A suction pool cleaner needs a wide flexible disc round its foot, to spread the suction over the floor and bridge small steps. Take the floor as z 0 and the foot's upright axis as centre.

The disc turns freely on a Ø92 sleeve, between a lower flange of Ø108, whose top is at z 12 to 12.2, and an upper one of Ø99, whose underside is at z 17.5. It has to go on over the upper flange without tools. Above it the cleaner's foot begins at z 24, out to 88 mm from the axis. The shelf space allows 450 mm across.

100 litres a minute come in under it from all round, at up to 0.3 bar of suction. It must not seal itself to the floor; we want about 70 N of hold. Pebbles of 10 mm have to get under it. Tile, plaster, chlorine, sun; 20,000 a year.

Stretching over a 99 mm flange and riding over pebbles both ask for a soft, tough material: TPU, in a plain two-plate mould with its sprue on the hub.

The hub's 93 mm bore stretches by 6.5 % to go on. It is 4.5 mm thick, which leaves 0.5 mm of play above and at least 0.3 below.

The disc is 400 mm across. Its 2.5 mm web runs flat at 12 mm above the floor, then slopes down from 127 mm radius to 3 mm at the rim. Left alone, suction would pull that rim shut. So 24 runners touch the floor just inside it and keep some 3,500 mm² open: 0.5 m/s at 100 l/min. Larger pebbles have to lift the rim, which needs a test, as does the 70 N.

On top, 120 ribs stiffen the slope along the radius and leave it free to bend round the rim. Six 9 mm holes pass through the flat web.

The model, in CadQuery:

```python
"""Disc."""

import cadquery as cq

DISC_R, WEB_R, FLAT_R = 200, 195, 127
DISC_TOP, WEB = 14.5, 2.5
DISC_BORE_R, HUB_R, HUB_Z, HUB_TOP = 46.5, 54, 12.5, 17  # hub
RIBS, RIB_ROOT, RIB_CREST, RIB_TIP_Z = 120, 4.2, 2.2, 11.5
RIB_TURN = 1.5
RUNNERS, RUNNER_W, RUNNER_H, RUNNER_TURN = 24, 2.6, 3, 7.5
DISC_HOLES, DISC_HOLE_D, DISC_HOLE_R, DISC_HOLE_TURN = 6, 9, 81, 31


def profile(*points):
    """An outline through points (x, z), to turn about z or to draw along y."""
    return cq.Workplane("XZ").polyline(points).close()


under = DISC_TOP - WEB
runner = profile(
    (HUB_R + 6, under + 0.5), (HUB_R + 14, under - RUNNER_H), (FLAT_R, under - RUNNER_H), (WEB_R - 6, 0), (WEB_R - 4, 0),
    (WEB_R - 1.5, RUNNER_H + 0.8), (FLAT_R, under + 0.5),
).extrude(RUNNER_W / 2, both=True)

rib_h = DISC_TOP + 1
rib_top = RIB_ROOT - (RIB_ROOT - RIB_CREST) * rib_h / DISC_TOP
rib = (
    cq.Workplane("YZ")
    .workplane(offset=FLAT_R - 2)
    .polyline([(-RIB_ROOT / 2, 0), (RIB_ROOT / 2, 0), (rib_top / 2, rib_h), (-rib_top / 2, rib_h)])
    .close()
    .extrude(DISC_R - FLAT_R + 2)
    .intersect(
        profile(
            (FLAT_R + 0.5, DISC_TOP - 1), (WEB_R - 0.5, RUNNER_H + 1.1), (WEB_R + 2, RUNNER_H + 1.5), (DISC_R, RIB_TIP_Z - 3),
            (DISC_R, RIB_TIP_Z - 1), (DISC_R - 1.5, RIB_TIP_Z), (FLAT_R + 0.5, DISC_TOP - 0.02),
        ).extrude(RIB_ROOT, both=True)
    )
)

ribs = cq.Workplane("XY").polarArray(0, RIB_TURN, 360, RIBS).eachpoint(rib.val())
runners = cq.Workplane("XY").polarArray(0, RUNNER_TURN, 360, RUNNERS).eachpoint(runner.val())

disc = (
    profile(
        (DISC_BORE_R, HUB_Z), (HUB_R, HUB_Z), (HUB_R + 4, under), (FLAT_R, under), (WEB_R, RUNNER_H), (WEB_R - 0.1, RUNNER_H + WEB),
        (FLAT_R, DISC_TOP), (HUB_R + 3, DISC_TOP), (HUB_R, HUB_TOP), (DISC_BORE_R + 0.1, HUB_TOP),
    )
    .revolve(360, (0, 0, 0), (0, 1, 0))
    .union(ribs)
    .union(runners)
    .copyWorkplane(cq.Workplane("XY", origin=(0, 0, DISC_TOP)))
    .polarArray(DISC_HOLE_R, DISC_HOLE_TURN, 360, DISC_HOLES)
    .hole(DISC_HOLE_D, WEB + 1)
)

result = disc
```
